On a laboratory stand, this part joins an upright 12 mm rod to a horizontal 8.5 mm arm that crosses it at 90 degrees. The user must be able to loosen either bar by itself, to set height and swing on the rod, or reach and roll on the arm, and then lock it again by hand.

Each bar gets a bought M6 thumbscrew, 36 mm long under its blade, with a round tip. Fingers tighten it to about 0.5 N m.

The arm holds a 15 N ultrasonic converter whose centre can be 185 mm from the rod's axis: 2.8 N m of tilt. With the clamp's own weight, 19 N pulls down along the rod. Neither bar may slip; count on a friction of 0.15.

Liquids splash on it, and it is wiped with detergent or 70% ethanol. We build 1,000 stands a year, with one on each.

Friction alone must hold both bars, so each lies in a 90 degree vee with its screw on the vee's diagonal. At 0.5 N m the screw presses with 0.5 / (0.2 × 0.006) = 420 N, and each face takes 420 / √2 = 297 N. Tip and faces together hold 0.15 × (420 + 2 × 297) = 150 N along the bar, against 19 N.

The vees are 38 mm long. Against tilt, a face gives 297 N × 19 mm = 5.6 N m, twice the load.

The two vees stand back to back and share a 4 mm web, which puts the bars' axes only 14.25 mm apart. A curved hook, 9 mm thick, carries each screw round to the open side of its bar. The screw's boss gives 9.5 mm of M6 thread.

Crossed vees and hooks in one piece suit casting from wax; the threads are tapped afterwards. Stainless 17-4PH stands the wiping, and ageing hardens it for the threads.

The part in OpenSCAD (millimetres):

```openscad
// Boss head.

$fn = 180;

eps = 0.01;

ROD_D = 12;
VEE_L = 38;
WEB = 4;
LIP = 4.5;
HOOK_IN = 14;
HOOK_OUT = 25;
HOOK_T = 9;
NUT_D = 11.5;
NUT_FROM = 16.5;
NUT_TO = 26;
THREAD = 6;
SCREW_AT = 225;
ARM_D = 8.5;
ARM_OFFSET = (ROD_D + ARM_D) / 2 + WEB;

tapped = true;

function polar(r, angle) = [r * cos(angle), r * sin(angle)];

// From the rod's vee to the arm's
module cross() {
    translate([0, ARM_OFFSET, 0])
        rotate([180, -90, 0])
            children();
}

// On a vee's screw axis, r from the bar's middle, z outward.
module vee_screw(r) {
    rotate([0, 90, SCREW_AT])
        translate([0, 0, r])
            children();
}

module corner(r) {
    end_r = 1.2;
    inner_r = 1.5;

    translate([-6, r])
        square([6 + r + LIP, WEB]);

    // lip with a rounded end
    hull() {
        for (x = [r + end_r, r + LIP - end_r])
            translate([x, -r / 2 - 1 + end_r])
                circle(end_r);
        translate([r, r])
            square([LIP, WEB]);
    }

    // fillet in the corner
    translate([r - inner_r, r - inner_r])
        difference() {
            square(inner_r + eps);
            circle(inner_r);
        }
}

module hook(r) {
    intersection() {
        rotate_extrude()
            translate([HOOK_IN, -HOOK_T / 2])
                offset(r = 1) offset(delta = -1)
                    square([HOOK_OUT - HOOK_IN, HOOK_T]);
        linear_extrude(HOOK_T + 2, center = true)
            polygon([
                [-2 * HOOK_OUT, r + WEB],
                polar(2 * HOOK_OUT, SCREW_AT),
                [0, 0],
                [0, r + WEB]
            ]);
    }
}

// Half of the boss head: a corner for a bar of radius r along z, and the hook that carries its screw.
module vee(r, tapped) {
    difference() {
        union() {
            linear_extrude(VEE_L, center = true)
                corner(r);
            hook(r);
            vee_screw(NUT_FROM)
                cylinder(d = NUT_D, h = NUT_TO - NUT_FROM);
        }
        if (tapped)
            vee_screw(NUT_FROM)
                cylinder(d = THREAD, h = 2 * (NUT_TO - NUT_FROM + 1), center = true);  // M6
    }
}

union() {
    vee(ROD_D / 2, tapped);
    cross() vee(ARM_D / 2, tapped);
}
```
